The piece guides six locking balls and closes the air cylinder of a robot tool changer. Datum: lower face of the robot's plate, z up; mm.

- Plate: 108 recess with its seat at z 10, twelve M6 threads on radius 49; above it a bore of 81. An O-ring 82 x 2 lies above the seat, in a step 86 across and 1.5 high.
- Rod, 19.9, slides through with an O-ring 19.5 x 2. The piston's 30 mm hub stops at z 14 with 2,765 N.
- Cam on the rod: 54.96 land, 4.1 long, travelling between z -11.6 and +6.5; top of the cam reaches z 7.5. Side load 10.5 kN.
- Balls: 15 mm, centred at z -13, at 30° and every 60°, moving from radius 29.6 to 34.9. They must not fall out. Worst downward load 9.9 kN on one.
- Tool's ring: bore 76.4, landing face at z -1.
- Greased; removable for new seals. 800 per year.

Balls roll in it, a cam slides in it and the tool's ring lands on it, so the cage is 440C: turned, drilled, hardened, then ground.

The nose is 76 mm across, 0.2 clear of the ring all round, with a 2 mm chamfer to lead in. Its bore is 57.5, which leaves a 9.25 mm wall. Under each ball hole 4.5 mm of steel, thinning to 1 mm at the bore, carries up to 9.9 kN; this bridge needs testing.

Ball holes are 15.15 mm and undercut from inside. A 14.7 mm lip at the mouth stops each ball at radius 35.1, just beyond its working travel.

From z -12 up, between and above the ball holes, the bore narrows to a ground 55 mm. It guides the cam's land with 0.04 play over the whole stroke and takes the side load off the rod.

A web from z 8 to 14 closes the cylinder, holds the rod seal and stops the piston. Three M5 jacking threads push the flange out of its recess for service.

CAD program (CadQuery, mm):

```python
"""Ball cage."""

from math import cos, radians, sin
import cadquery as cq

EDGE = 0.5
FLANGE_PROUD = 1
PLAY = 0.03  # of locating fits, taken off the shaft
FLOOR_R = 0.5
ROOT_R = 0.6
M6_CLEAR = 6.6
M6_SINK_D = 11
M6_SINK = 6.5
ROD_BORE_D = 20
ROD_GROOVE_D, ROD_GROOVE_W = 23.3, 2.7
FLANGE_D, FLANGE_TOP = 108, 10
CAGE_D, CAGE_BORE_D, CAGE_END, CAGE_CHAMFER = 76, 57.5, -25, 2
CAGE_MOUTH_D, CAGE_MOUTH_H = 66, 3.5
GUIDE_D = 55
GUIDE_Z = -12
GUIDE_LEAD = 3
WEB_D, WEB_Z, WEB_TOP = 79.5, 8, 14
CAGE_SCREW_R, CAGE_SCREW_ANGLES = 49, range(0, 360, 30)
CAGE_JACK_D, CAGE_JACK_ANGLES = 5, (165, 255, 345)  # M5 jacking threads
BALL_D, BALL_Z, BALL_ANGLES = 15, -13, range(30, 360, 60)
BALL_HOLE_D, LIP_D, LIP_R = BALL_D + 0.15, 14.7, 36.9  # a lip at the mouth keeps each ball in
BALL_HOLE_Z = BALL_Z + (BALL_HOLE_D - BALL_D) / 2  # a loaded ball lies on the floor of its hole


def ring(r, angles):
    return [(r * cos(radians(a)), r * sin(radians(a))) for a in angles]


def from_below():
    return cq.Workplane("XY", origin=(0, 0, -FLANGE_PROUD))


def from_outside(r, d, depth):
    return cq.Workplane("YZ", origin=(r, 0, BALL_HOLE_Z)).circle(d / 2).extrude(-depth)


def turned(*profile):
    """A solid of revolution about Z, from corners (diameter, z)."""
    points = [(d / 2, z) for d, z in profile]
    return cq.Workplane("XZ").polyline(points).close().revolve(360, (0, 0), (0, 1))


ROD_SEAL_Z = (WEB_Z + WEB_TOP) / 2
CAGE_MOUTH = [(CAGE_MOUTH_D, CAGE_END), (CAGE_BORE_D, CAGE_END + CAGE_MOUTH_H), (CAGE_BORE_D, GUIDE_Z - GUIDE_LEAD)]
ROOTS = [(CAGE_D, -FLANGE_PROUD), (WEB_D, FLANGE_TOP), (GUIDE_D, WEB_Z)]


def is_root(edge):
    return any(abs(2 * edge.radius() - d) < 0.01 and abs(edge.Center().z - z) < 0.01 for d, z in ROOTS)


rim = FLANGE_D - PLAY
cage = turned(
    *CAGE_MOUTH[::-1], (CAGE_D - 2 * CAGE_CHAMFER, CAGE_END), (CAGE_D, CAGE_END + CAGE_CHAMFER),
    (CAGE_D, -FLANGE_PROUD), (rim - 2 * EDGE, -FLANGE_PROUD), (rim, EDGE - FLANGE_PROUD),
    (rim, FLANGE_TOP - EDGE), (rim - 2 * EDGE, FLANGE_TOP), (WEB_D, FLANGE_TOP), (WEB_D, WEB_TOP),
    (ROD_BORE_D + 2 * EDGE, WEB_TOP), (ROD_BORE_D, WEB_TOP - EDGE), (ROD_BORE_D, WEB_Z),
    (GUIDE_D, WEB_Z), (GUIDE_D, GUIDE_Z),
)
cage = cage.edges("%CIRCLE").filter(is_root).fillet(ROOT_R)
cage = cage.cut(cq.Workplane("XY", origin=(0, 0, ROD_SEAL_Z)).cylinder(ROD_GROOVE_W, ROD_GROOVE_D / 2))

ball_hole = from_outside(CAGE_D / 2, LIP_D, BALL_D).union(from_outside(LIP_R, BALL_HOLE_D, BALL_D))
for angle in BALL_ANGLES:
    cage = cage.cut(ball_hole.rotate((0, 0, 0), (0, 0, 1), angle))

screw_holes = (
    from_below()
    .pushPoints(ring(CAGE_SCREW_R, CAGE_SCREW_ANGLES))
    .circle(M6_CLEAR / 2)
    .extrude(FLANGE_TOP + FLANGE_PROUD)
)
seats = (  # for the screw heads, open to the rim
    from_below()
    .polarArray(FLANGE_D / 2, 0, 360, len(CAGE_SCREW_ANGLES))
    .slot2D(FLANGE_D - 2 * CAGE_SCREW_R + M6_SINK_D, M6_SINK_D)
    .extrude(M6_SINK)
    .faces(">Z")
    .edges()
    .fillet(FLOOR_R)
)
jack_holes = (
    from_below()
    .pushPoints(ring(CAGE_SCREW_R, CAGE_JACK_ANGLES))
    .circle(CAGE_JACK_D / 2)
    .extrude(FLANGE_TOP + FLANGE_PROUD)
)

result = cage.cut(screw_holes).cut(seats).cut(jack_holes)
```
